Design the piece that carries a welding cap in front of its holder. Measured from the cap's working face, the cap's socket is a 1:10 taper, 12 mm wide at its mouth at 20 mm and ending at 10 mm. The holder's socket is also a 1:10 taper, 18 mm wide at its mouth at 125 mm and 25 mm deep. The piece passes 3 kN along its axis and 12 kA at 20% duty. Cooling water must flow out and back through it, around a 6 mm tube on the axis. Caps are pulled off every shift, and the piece itself is sometimes twisted out of its holder with a spanner. Yearly need: 300.

It must conduct well and stay hard when hot, so I turn it from CuCr1Zr bar and drill it 8 mm right through, which leaves 1 mm around the tube for returning water.

Both ends must seat on their tapers alone. The nose stops 1.5 mm short of the end of the cap's socket, and the collar stays 1.5 mm off the holder. The thinnest loaded section is at the cap's mouth: 12 mm outside and 8 mm inside is 63 mm², so 3 kN gives 48 MPa. Behind the cap 7 mm of taper stays bare, where an extractor can get hold.

The body is 18 mm thick and widens over a cone to a 27 mm collar. Two flats, 24 mm across, are milled there for the spanner, next to the taper that it has to break loose.

CAD program (CadQuery, mm):

```python
"""Shank."""

import cadquery as cq

WATER_BORE = 8
SHANK_COLLAR = 116
SHANK_FLATS, FLATS_Z = 24, (106, 124)                           # for the spanner that twists the shank off its taper
CAP_L = 20

# cap taper 12 mm, shank taper 18 mm, both 1:10 to ISO 1089
outside = [(10.8, 11.5), (11.2, 12), (12, CAP_L), (12.7, 27), (17, 27), (18, 27.5), (18, 90), (27, SHANK_COLLAR),
           (27, 123), (26, 123.5), (18.18, 123.5), (15.83, 147), (15, 147.5)]
inside = [(WATER_BORE, 11.5), (WATER_BORE, 147.5)]

flats = (
    cq.Workplane("XY", origin=(0, 0, FLATS_Z[0]))
    .pushPoints([(0, side * 0.75 * SHANK_FLATS) for side in (-1, 1)])
    .rect(2 * SHANK_FLATS, SHANK_FLATS / 2)
    .extrude(FLATS_Z[1] - FLATS_Z[0])
)

result = (
    cq.Workplane("XZ")
    .polyline([(d / 2, z) for d, z in [*outside, *inside[::-1]]])
    .close()
    .revolve(360, (0, 0, 0), (0, 1, 0))
    .cut(flats)
)
```
